One shaft carries a snow blower's belt pulley, impeller and worm, at 1,300 rpm and up to 19 N m. Positions are in mm forward from the rear face of its ball bearing.

- Pulley, bore 20 with a 6 mm keyway: −25.5 to −5.5. It must be drawn tight against the spacer in front of it.
- Spacers: −5.5 to 0 and 12 to 17.5.
- Ball bearing, bore 20: 0 to 12.
- Impeller hub, bore 20: 17.5 to 74, with a 6 mm cross pin at 60.
- Lip seal for 16 mm: 130 to 134.
- Bronze bushes, bore 16: 138 to 158 and 212.5 to 232.5.
- Worm, bore 16: 162 to 212, with a 4 mm cross pin at 167.

The gear case is closed at 238. The belt pulls sideways with about 500 N. Snow outside, grease inside; 3,000 a year.

The bores set the diameters: 20 mm at the rear, 16 mm in front. Hub, bearing and pulley go on from the rear, worm and bushes from the front.

Torsion in the thin part is 16 × 19,000 / (π × 16³) = 24 MPa. Even tripled at the worm's cross hole it is mild for C45. The belt's pull, 21.5 mm behind the bearing's middle, adds 14 MPa of bending in the 20 mm part.

The shaft is turned from 22 mm bar and then ground. The 20 mm part is held to k6, for the bearing's press fit. The 16 mm part is held to f7, because it must run in the bushes: at k6 it could be 0.012 mm over size and seize. Under the lip seal it is ground without lengthwise feed, since a spiral mark would pump the grease out. Between the diameters a taper 10 mm long replaces a sharp step.

The rear end stops 0.5 mm inside the pulley. A screw in its M5 thread, 14 mm deep, can then clamp pulley, spacers and bearing ring against the pinned hub. A 14 mm key seat drives the pulley. The front end has a centre hole for the lathe and stops at 232, clear of the case.

The part in OpenSCAD (millimetres):

```openscad
/* Impeller shaft, along z, which points forward. The rear face of the ball bearing is at z = 142. */

$fn = 96;
eps = 0.01;

KEY_W = 6;
KEY_SEAT = 3.5;
SHORT_KEY_L = 14;
CENTRE_DEPTH = 2.6;
AUGER = [335, 122];
WORM_L = 38;
WORM_HUB = 12;
IMPELLER_SHAFT_Y = [117, 262, 374];
HUB_PIN_Y = 202;
BELT_Y = 126.5;

WORM_Y = [-WORM_L / 2 - WORM_HUB, WORM_L / 2];
WORM_PIN_Y = WORM_Y[0] + 5;
PULLEY_TAP = 14;
IMPELLER_SHAFT = [
    [20, IMPELLER_SHAFT_Y[0], IMPELLER_SHAFT_Y[1] - 10],
    [16, IMPELLER_SHAFT_Y[1], IMPELLER_SHAFT_Y[2]]
]; // a taper eases the step

rear = IMPELLER_SHAFT_Y[0];
front = IMPELLER_SHAFT_Y[2];

// A turned shaft: steps are [diameter, from, to]; both ends are chamfered.
module stepped(steps, chamfer_by = 0.5) {
    rim = [for (s = steps) for (z = [s[1], s[2]]) [s[0] / 2, z]];
    last = len(rim) - 1;
    c = chamfer_by;
    rotate_extrude()
        polygon(concat(
            [[0, rim[0][1]], rim[0] - [c, 0], rim[0] + [0, c]],
            [for (i = [1 : last - 1]) rim[i]],
            [rim[last] - [0, c], rim[last] - [c, 0], [0, rim[last][1]]]
        ));
}

// For the lathe's tailstock.
module centre_hole(end) {
    translate([0, 0, end - CENTRE_DEPTH])
        cylinder(h = CENTRE_DEPTH + eps, r1 = 0.01, r2 = 0.01 + (CENTRE_DEPTH + eps) * tan(30));
}

// A DIN 6885 seat in a 20 shaft along z, open to +x.
module keyway(middle, length) {
    hull()
        for (side = [-1, 1])
            translate([10 - KEY_SEAT, 0, middle + side * (length - KEY_W) / 2])
                rotate([0, 90, 0])
                    cylinder(h = KEY_SEAT + 1, d = KEY_W);
}

module cross_hole(z, d) {
    translate([0, 0, z])
        rotate([0, 90, 0])
            cylinder(h = 22, d = d, center = true);
}

difference() {
    stepped(IMPELLER_SHAFT, 1);
    centre_hole(front);
    keyway(BELT_Y + 1, SHORT_KEY_L);
    translate([0, 0, rear - eps])
        cylinder(h = PULLEY_TAP + eps, d = 5);
    cross_hole(HUB_PIN_Y, 6);
    cross_hole(AUGER[0] + WORM_PIN_Y, 4);
}
```
